- Closes the terminal box of a motor. Datum: the box's rim, at its centre.
- Rim: 64 x 98, corner radius 6, bare metal. The wall is 4.5 wide, 6 on one long side, with posts at the corners.
- M4 threads in the posts at (±26, ±43). Screw heads are 7 across and 2.6 high and should not stand out.
- A soft gasket, 1.2 thick, lies on the rim and must end up at 0.8, however hard the screws are drawn.
- Live studs at 350 V reach 2.5 above the rim; leave at least 4 of air over them.
- The lid must be earthed through the box.
- At most 14 above the rim.
- Splashes, dust, tools set down on it; about 95 °C.
- 2,500 lids a year.

It must be metal, to be earthed and to survive a dropped spanner. Die casting in A380 gives hollow, lip and screw holes in one shot, with no machining.

The lid is 9.5 mm high with a 2.5 mm roof. A lip round the edge, 1.2 mm wide and 0.8 mm deep, lands on the rim: it sets the gasket's squeeze and, left unpainted, makes the earth contact. The hollow is 7 mm deep, so the roof lies 7.8 mm above the rim and 5.3 mm above the studs.

Walls of 4.5 mm back the gasket, and solid corners take the screws. Sinks 2.8 mm deep hide the heads. The holes taper from 5.3 to about 4.5 mm, which lets their cores draw.

Two tabs, 16 mm wide and 2.5 mm long, reach 1.7 mm into the box's mouth with 0.3 mm of play at each end and keep the lid from sliding lengthwise until the screws are in. Sideways they stand 13 mm clear of the posts, so there the lid is lined up by hand and the screws place it.

The part in CadQuery (millimetres):

```python
"""Lid. z = 0 is its face on the gasket, 0.8 above the box's rim; +z points up."""

import math
import cadquery as cq

CLEARANCE = {3: 3.4, 4: 4.5, 5: 5.5, 6: 6.6}
BOX_L = 98
BOX_W = 64
BOX_CORNER = 6
BOX_WALL = 4.5
PILLAR_D = 10
LID_H, LID_SCREW_PITCH, LID_SINK_D, LID_SINK_DEPTH = 9.5, (52, 86), 7.6, 2.8
LID_WALL, LID_TOP, LID_LIP, LID_TAB_L, LID_TAB_T, LID_TAB_H = 4.5, 2.5, 1.2, 16, 2, 2.5
GASKET_FITTED = 0.8


def lean(length, degrees):
    """What a drafted wall gains over its length."""
    return length * math.tan(math.radians(degrees))


def corners(across, along):
    return [(x * across / 2, y * along / 2) for x, y in ((1, 1), (-1, 1), (-1, -1), (1, -1))]


LID_SCREWS = corners(*LID_SCREW_PITCH)


def rounded_rect(width, length, radius):
    return cq.Sketch().rect(width, length).vertices().fillet(radius).reset()


def box_room(wall, growth):
    """The inside of box, lid and gasket, between the four pillars."""
    pillar = 2 * (PILLAR_D - growth)
    return (
        cq.Sketch()
        .rect(BOX_W - 2 * wall, BOX_L - 2 * wall)
        .push(corners(LID_SCREW_PITCH[0] + PILLAR_D, LID_SCREW_PITCH[1] + PILLAR_D))
        .rect(pillar, pillar, mode="s")
        .reset()
        .vertices("not (>X or <X or >Y or <Y)")
        .fillet(PILLAR_D / 2 - 2 - growth)
        .reset()
        .vertices(">X or <X or >Y or <Y")
        .fillet(1.8 + growth)
        .reset()
    )


LID_TAB_Y = BOX_L / 2 - BOX_WALL - 0.3


def box_outline(inset):
    return rounded_rect(BOX_W - 2 * inset, BOX_L - 2 * inset, BOX_CORNER - inset)


lid = (
    cq.Workplane("XY")
    .placeSketch(box_outline(0))
    .extrude(LID_H, taper=1.5)
    .faces(">Z")
    .edges()
    .fillet(0.6)
)

# the lip round the gasket
lid = lid.union(cq.Workplane("XY").placeSketch(box_outline(0)).extrude(-GASKET_FITTED, taper=6))
lid = lid.cut(cq.Workplane("XY").placeSketch(box_outline(LID_LIP)).extrude(-GASKET_FITTED, taper=-6))

growth = lean(LID_H - LID_TOP, 3.6)
room = (
    cq.Workplane("XY")
    .placeSketch(
        box_room(LID_WALL, growth),
        box_room(LID_WALL + growth, 0).moved(cq.Location(cq.Vector(0, 0, LID_H - LID_TOP))),
    )
    .loft(ruled=True)
)
lid = lid.cut(room)

for s in (1, -1):  # two tabs find the box's mouth
    tab = (
        cq.Workplane("XY", origin=(0, s * (LID_TAB_Y - LID_TAB_T / 2), 0))
        .placeSketch(rounded_rect(LID_TAB_L, LID_TAB_T, 0.8))
        .extrude(-LID_TAB_H, taper=6)
    )
    root = (
        cq.Workplane("XY", origin=(0, s * (LID_TAB_Y - 0.5), LID_H - LID_TOP))
        .placeSketch(rounded_rect(LID_TAB_L + 2, 2 * LID_TAB_T + 0.6, 1.2))
        .extrude(LID_TOP - LID_H, taper=3.6)
    )
    lid = lid.union(tab).union(root)

lid = (
    lid.faces(cq.selectors.NearestToPointSelector((0, 0, LID_H - LID_TOP)))
    .edges()
    .fillet(0.8)
)

sinks = (
    cq.Workplane("XY", origin=(0, 0, LID_H))
    .pushPoints(LID_SCREWS)
    .circle(LID_SINK_D / 2)
    .extrude(-LID_SINK_DEPTH, taper=4)
)
holes = (
    cq.Workplane("XY")
    .pushPoints(LID_SCREWS)
    .circle(CLEARANCE[4] / 2 + 0.4)
    .extrude(LID_H - LID_SINK_DEPTH, taper=3.6)
)

result = lid.cut(sinks).cut(holes)
```
